The receiver of an indoor toy robot works at 27 MHz and needs an aerial. Range wanted: 8 m.

- It connects at an M2 terminal screw that stands up from the circuit board, under a 5 mm washer and a nut. This is both the electrical contact and the only support.
- Above the board there are 175 mm of height.
- The robot's body rocks hard. Now and then it swings past the horizontal, and the floor may push the aerial aside; it must spring back straight.
- People lean over the robot, so no sharp end may point upward.
- It must come off with a small spanner, without soldering.

10 a year.

At 27 MHz a quarter wave is 2.8 m, so any whip that fits is far too short, and the receiver's coil has to make up for it. I use most of the height: a straight run of 151 mm, which brings the top of the aerial to about 153 mm above the board. The range is to be tested.

Being pushed over by the floor calls for thin spring steel. At 0.5 mm the wire bends aside with little force on the terminal and springs back. It is tinned for a good contact.

All features are bends in one wire. An eye of 1.4 mm mean radius goes round the M2 screw. It is open by nearly half a turn, and the 5 mm washer clamps it. The wire then runs 4.5 mm flat along the board, so that its upward bend of 2 mm radius clears the washer.

The whip leans 9° to one side. The tip is turned back in a 2 mm radius and leaves a blunt loop on top.

The model, in build123d:

```python
"""Aerial. A whip of spring wire; its eye, about the origin, is clamped under a nut."""

from math import cos, radians, sin
from build123d import *

AERIAL_D, AERIAL_LEAN = 0.5, 9
AERIAL_EYE_R = 1.4
AERIAL_EYE = 190
AERIAL_TAIL = 2.5
AERIAL_FOOT = 4.5
AERIAL_L, AERIAL_R, AERIAL_TIP = 151, 2, 185  # the tip is turned back

up = Vector(0, 0, 1).rotate(Axis.Y, AERIAL_LEAN)
side, along = Vector(1, 0, 0).rotate(Axis.Y, AERIAL_LEAN), Vector(0, 1, 0)
eye = [Vector(AERIAL_EYE_R, 0).rotate(Axis.Z, -share * AERIAL_EYE) for share in (1, 0.5, 0)]
heel = eye[-1] + along * AERIAL_FOOT
root = heel + (along + up) * AERIAL_R
tip = root + up * AERIAL_L
hook = tip + side * AERIAL_R + (up * sin(radians(AERIAL_TIP)) - side * cos(radians(AERIAL_TIP))) * AERIAL_R
with BuildPart() as aerial:
    with BuildLine() as path:
        Line(eye[0] - along.rotate(Axis.Z, -AERIAL_EYE) * AERIAL_TAIL, eye[0])
        ThreePointArc(*eye)
        Line(eye[-1], heel)
        TangentArc(heel, root, tangent=along)
        Line(root, tip)
        TangentArc(tip, hook, tangent=up)
    with BuildSketch(Plane(path.line @ 0, z_dir=path.line % 0)):
        Circle(AERIAL_D / 2)
    sweep(path=path.line)

result = aerial.part
```
